In a toy's gearbox an upright shaft takes the drive down through the hollow neck of a swivelling turret. Heights count from its lower end: a pinion fills 0 to 7.7 mm and a gear's hub 16.6 to 21.8 mm, both with 1.92 mm bores and both to turn with the shaft; the neck guides it from 8 to 16.45 mm in a 3.15 mm hole, and a blind 2.15 mm hole guides its top from 27.2 to 29.7 mm. It runs at 550 rpm in grease and takes 53 mN m when the motor stalls, and 100,000 are needed a year.

Two different holes guide this shaft, 3.15 mm in the neck and 2.15 mm at the top, so it gets two diameters: 2 mm at the ends and 3 mm from 7.7 to 16.6 mm. The thick part does two jobs. It is the journal in the neck, and its end faces stop the pinion from below and the gear from above when they are pressed on. That sets their distance in steel, 8.9 mm, and leaves the 8.45 mm neck free between them.

In the 2 mm section a stall gives 16 x 53 / (π x 2³) = 34 MPa of shear, which is light for steel.

I have it cold headed from wire, with knurls under both hubs so that they can't slip round. It is 29.3 mm long, 0.4 mm short of the blind hole's end, so it never jams there, and its ends are chamfered by 0.3 mm.

The part in FreeCAD (millimetres):

```python
"""Vertical shaft. Its ends are drawn plain, without the knurls under the pinion and the gear."""

import FreeCAD as App
import Part
from FreeCAD import Vector

SHAFT_D = 2
SHOULDER_D = 3
SHAFT_Z = (17, 46.3)
SHAFT_PINION_Z = (17, 24.7)
SHAFT_GEAR_Z = 33.6


def turned(profile):
    """A solid of revolution from points (radius, height along the axis)."""
    points = [Vector(r, 0, h) for r, h in profile]
    face = Part.Face(Part.makePolygon(points + points[:1]))
    return face.revolve(Vector(0, 0, 0), Vector(0, 0, 1), 360)


def shaft_line(length, shoulders=()):
    """A shaft's profile (radius, height), chamfered at both ends; between its shoulders it is thicker."""
    r, big = SHAFT_D / 2, SHOULDER_D / 2
    thick = [(r, shoulders[0]), (big, shoulders[0]), (big, shoulders[1]), (r, shoulders[1])] if shoulders else []
    return [(0, 0), (r - 0.3, 0), (r, 0.3), *thick, (r, length - 0.3), (r - 0.3, length), (0, length)]


VERTICAL_SHAFT_LINE = shaft_line(SHAFT_Z[1] - SHAFT_Z[0], [z - SHAFT_Z[0] for z in (SHAFT_PINION_Z[1], SHAFT_GEAR_Z)])

result = turned(VERTICAL_SHAFT_LINE)
Part.show(result)
```
